In the bend drive of a robot's wrist, a 24-tooth motor pinion of module 1, 11 mm long, turns this gear at 2.5:1 from a centre distance of 42 mm. The gear sits on a shaft ground to 10.02 mm, with a 3 mm wide key that stands to 6.2 mm from the axis, and has 10 mm of length between a shoulder and a bearing. Another toothed shaft, 19 mm across its tips, turns 42.5 mm away in the same plane and must not be touched; the gear passes 2.2 N m at peak and up to 1,570 rpm in grease, starts and stops constantly, and is made 1,500 times a year.

The ratio and centre distance give 60 teeth of module 1. The tip diameter is 62 mm, which leaves 42.5 − 31 − 9.5 = 2 mm to the neighbouring shaft.

The tooth load is small, 2.2 / 0.030 = 73 N, so an 8 mm face is ample and leaves 2 mm to the bearing. 16MnCr5 is hobbed soft, then case hardened against wear.

Since the wheel is always speeding up or slowing down, six 14 mm holes on a 36 mm circle take out about a third of its mass. They leave 3.75 mm of rim under the tooth roots and 4 mm between holes. The 3 mm keyway lies between two of them, where the hub is thickest, and reaches 6.4 mm from the axis, 0.2 mm clear of the key. The 10 mm bore is ground last for a light press on the shaft.

CAD program (CadQuery, mm):

```python
"""J5 first wheel. Its axis is z, counted from the middle of the robot's forearm: the bearing ends at 56, the gear lies from 58 to 66, against the shaft's shoulder at 66."""

import math
import cadquery as cq

BACKLASH = 0.05
WHEEL_KEY = (3, 6)
J5_IDLER_BEARING = (8, 19, 6)

# Spur teeth, 20 degrees, between two heights of their piece.
module, teeth, low, high = 1, 60, 58, 66
pitch_r = module * teeth / 2
tip = pitch_r + module

bore = J5_IDLER_BEARING[0] + 2
hole = 14  # lightening holes


def polar(r, a):
    return (r * math.cos(a), r * math.sin(a))


def toothed():
    """The teeth as a disc: each flank an arc through three points of the involute, each root fully rounded."""
    angle = math.radians(20)
    base, root = pitch_r * math.cos(angle), tip - 2.25 * module
    foot = max(base, root + 0.3 * module)
    middle = (foot + tip) / 2
    half = (module * math.pi / 2 - BACKLASH) / (2 * pitch_r) + math.tan(angle) - angle

    def flank(tooth, hand, r):
        roll = math.acos(base / r)
        return polar(r, math.tau * tooth / teeth + hand * (half - math.tan(roll) + roll))

    profile = cq.Workplane("XY", origin=(0, 0, low)).moveTo(*flank(0, -1, foot))
    for k in range(teeth):
        profile = (
            profile
            .threePointArc(flank(k, -1, middle), flank(k, -1, tip))
            .lineTo(*flank(k, 1, tip))
            .threePointArc(flank(k, 1, middle), flank(k, 1, foot))
            .threePointArc(polar(root, math.tau * (k + 0.5) / teeth), flank(k + 1, -1, foot))
        )
    return profile.close().extrude(high - low)


# the bore, chamfered at both ends
wheel = (
    toothed()
    .faces(">Z").workplane(origin=(0, 0, high))
    .hole(bore)
    .edges(cq.selectors.BoxSelector((-1, -1, low - 1), (1, 1, high + 1)))
    .chamfer(0.3)
)

# the keyway (width, depth from the axis)
keyway = cq.Workplane("XY", origin=(0, 0, low - 1)).box(
    bore / 2 + 1.4, WHEEL_KEY[0], high - low + 2, centered=(False, True, False)
)

result = (
    wheel.cut(keyway)
    .faces(">Z").workplane(origin=(0, 0, high))
    .polarArray((2 * pitch_r - hole - 10) / 2, 30, 360, 6)
    .hole(hole)
)
```
